- This link joins the shoulder and elbow joints of a six-axis robot arm. Datum: the shoulder joint's centre, z along the link; the elbow axis lies at z = 700 mm.
- Shoulder end: the joint's shoulder face is at z = 102. Its spigot, 153.9 across, 15.7 long and bored 136, points toward the elbow. It has 16 radial M6 threads 9.5 from that face, and a 5 mm dowel hole at radius 72.5 on +y, midway between two threads.
- Elbow end: face at z = 622, spigot 114.93 across and 13.7 long pointing back, bored 100. It has 12 radial M5 threads 8.5 from the face and a 4 mm dowel hole at radius 53.75 on −y, midway between two threads.
- Cover bands, 1.5 thick, go round both ends: 168 across and 45.2 wide, 128 across and 39.2 wide.
- A 7 mm cable sleeve runs inside, held near each end by a tie whose foot needs a 4.5 mm hole on +x, the side where the cable leaves both joints.
- Bending at the shoulder: 315 N m lasting, 570 peak; at the elbow 333 peak. Twist: about 40 N m lasting from the offset forearm, and up to 570 peak when the base joint turns the arm with this link upright.
- Splash and dust outside; 200 a year.

The link has to carry bending between two spigots of different size and hide a cable. A hollow A356 sand casting does this in one piece. Solid bar would start at 31 kg for a part of about 3 kg.

One core forms the room inside and comes out through the open ends. The wall is about 4 mm. The skin runs from 168 mm across at the shoulder through 162 to 128 at the elbow, with four flutes on the diagonals, up to 13 deep.

Both ends are turned to sockets of 154 and 115, each with an 8 mm ledge behind it for the dowel and the cable tie's foot. Countersunk holes for the radial screws lie 0.05 further from the shoulder than the threads, so tightening pulls the faces together.

At the shoulder socket the ring is 164.9 outside and 154 inside, and the holes take some 30% of it. The peak moment gives 570,000 × 82.5 / 6.1 million = 8 MPa. The elbow socket sees about the same. The peak twist adds 570,000 × 62.5 / 5.1 million = 7 MPa of shear there, so casting thickness sets the wall, not strength.

CAD program (CadQuery, mm):

```python
"""Upper arm."""

from math import cos, radians, sin
import cadquery as cq

UPPER_ARM = 700
JOINT_SIZES = dict(
    # skin
    d=(168, 128),
    band=(46, 40),
    port=(102, 78),  # the port's shoulder
    # coupling of a spigot in a socket
    socket=(154, 115),
    socket_depth=(16, 14),
    spigot_bore=(136, 100),
    coupling_m=(6, 5),
    coupling_n=(16, 12),
    coupling_row=(9.5, 8.5),  # from the shoulder
    dowel=(5, 4),
)
BAND_T = 1.5
BAND_TAPE = 0.05
LEAD_IN, BREAK = 0.5, 0.3  # chamfers
DOWEL_PRESS = 0.03
DRAW = 0.05  # a socket's countersinks lie so much deeper than the spigot's threads, so that the cones draw the shoulder tight
FIR_HOLE = 4.5
CLEAR = {5: 5.5, 6: 6.6}
SUNK_HEAD = 2.24  # ISO 10642, times the thread
SUNK = 0.4  # how far a countersunk head lies under the surface


class JointSize:
    """One column of JOINT_SIZES, with the diameters that follow from it."""

    def __init__(self, column):
        for key, row in JOINT_SIZES.items():
            setattr(self, key, row[column])
        self.r = self.d / 2
        self.band_seat = self.d - 2 * BAND_T - 2 * BAND_TAPE
        self.dowel_r = (self.socket + self.spigot_bore) / 4


LARGE, MIDDLE = JointSize(0), JointSize(1)
LINK_WALL, LINK_LEDGE = 4, 8
UPPER_ARM_ROWS = ((175, 83), (440, 81), (494, 77), (574, MIDDLE.r))  # along the arm, radius
FLUTES = (45, 135, 225, 315)
FLUTE_R, FLUTE_FLOOR, FLUTE_END = 45, 69, 560
FLUTE_TAILS = ((156, LARGE.r + 1), (370, FLUTE_FLOOR - 2))  # the cone that runs into the flutes from the shoulder


def turned(points):
    """A solid of revolution about Z, from its outline as (radius, z)."""
    return cq.Workplane("XZ").polyline(points).close().revolve(360, (0, 0, 0), (0, 1, 0))


def polar(radius, angle, z=0):
    return (radius * cos(radians(angle)), radius * sin(radians(angle)), z)


def radial(radius, angle, z):
    """A place on a round wall, with its z pointing outward."""
    return cq.Location(cq.Plane(origin=polar(radius, angle, z), xDir=(0, 0, 1), normal=polar(1, angle)))


def bored(place, d, depth):
    return cq.Workplane("XY").circle(d / 2).extrude(-depth).val().moved(place)


def sink_d(m):
    return SUNK_HEAD * m + 2 * SUNK


def countersunk(places, m, depth):
    top, clear = sink_d(m) / 2 + BREAK, CLEAR[m] / 2
    hole = turned([(0, BREAK), (top, BREAK), (clear, BREAK - (top - clear)), (clear, -depth), (0, -depth)]).val()
    return [hole.moved(place) for place in places]


def coupling_holes(s, d, draw=0):
    return [radial(d / 2, 360 * (k + 0.5) / s.coupling_n, -s.coupling_row - draw) for k in range(s.coupling_n)]


def dowel_in_socket(s):
    return cq.Location(cq.Vector(s.dowel_r, 0, -s.socket_depth))


ARM_START, ARM_END = LARGE.port, UPPER_ARM - MIDDLE.port
ARM_LOW_COUPLING = cq.Location(cq.Plane(origin=(0, 0, ARM_START), xDir=(0, 1, 0), normal=(0, 0, -1)))
ARM_HIGH_COUPLING = cq.Location(cq.Plane(origin=(0, 0, ARM_END), xDir=(0, -1, 0), normal=(0, 0, 1)))


def socket_bore_outline(s):
    """The socket in a link's end, in the coupling's frame."""
    return [(0, 0), (s.socket / 2 + LEAD_IN, 0), (s.socket / 2, -LEAD_IN), (s.socket / 2, -s.socket_depth), (0, -s.socket_depth)]


def socket_room(s):
    """The hollow behind a link's socket, from the band's far edge outward, as (radius, depth)."""
    ledge, inner = s.socket_depth + LINK_LEDGE, s.band_seat / 2 - LINK_WALL
    return [(inner, s.band), (inner, ledge + 3), (inner - 3, ledge), (s.spigot_bore / 2, ledge), (s.spigot_bore / 2, -1), (0, -1)]


def ledge_hole(s, d):
    """For the foot of the harness's tie, at that diameter. Liquid gasket and the band's tape close it."""
    return radial(d / 2, 90, -s.socket_depth - LINK_LEDGE / 2)


def link_end_cuts(s):
    """The socket and the holes of a link's end, in the coupling's frame."""
    return [
        turned(socket_bore_outline(s)).val(),
        *countersunk(coupling_holes(s, s.band_seat, DRAW), s.coupling_m, (s.band_seat - s.socket) / 2 + 1),
        bored(dowel_in_socket(s), s.dowel - DOWEL_PRESS, LINK_LEDGE + 1),
        bored(ledge_hole(s, s.band_seat), FIR_HOLE, (s.band_seat - s.spigot_bore) / 2 + 1),
    ]


def upper_arm_body(wall=0):
    """The fluted tube, or with a wall, the room in it."""
    if wall:
        low, high = socket_room(LARGE), socket_room(MIDDLE)
    else:
        low, high = ([(s.r, s.band), (s.band_seat / 2, s.band), (s.band_seat / 2, 0), (0, 0)] for s in (LARGE, MIDDLE))
    profile = [*[(r, ARM_START + z) for r, z in low[::-1]], *[(r - wall, z) for z, r in UPPER_ARM_ROWS], *[(r, ARM_END - z) for r, z in high]]
    (tail, tail_r), (tip, tip_r) = FLUTE_TAILS
    flutes = (
        cq.Workplane("XY", origin=(0, 0, tail + 1))
        .pushPoints([polar(FLUTE_FLOOR + FLUTE_R, angle) for angle in FLUTES])
        .circle(FLUTE_R + wall)
        .extrude(FLUTE_END - tail)
        .cut(turned([(0, tail), (tail_r - wall, tail), (tip_r - wall, tip), (0, tip)]))
    )
    return turned(profile).cut(flutes)


arm = upper_arm_body().cut(upper_arm_body(LINK_WALL))
for s, frame in ((LARGE, ARM_LOW_COUPLING), (MIDDLE, ARM_HIGH_COUPLING)):
    for tool in link_end_cuts(s):
        arm = arm.cut(cq.Workplane(obj=tool.moved(frame)))

result = arm
```
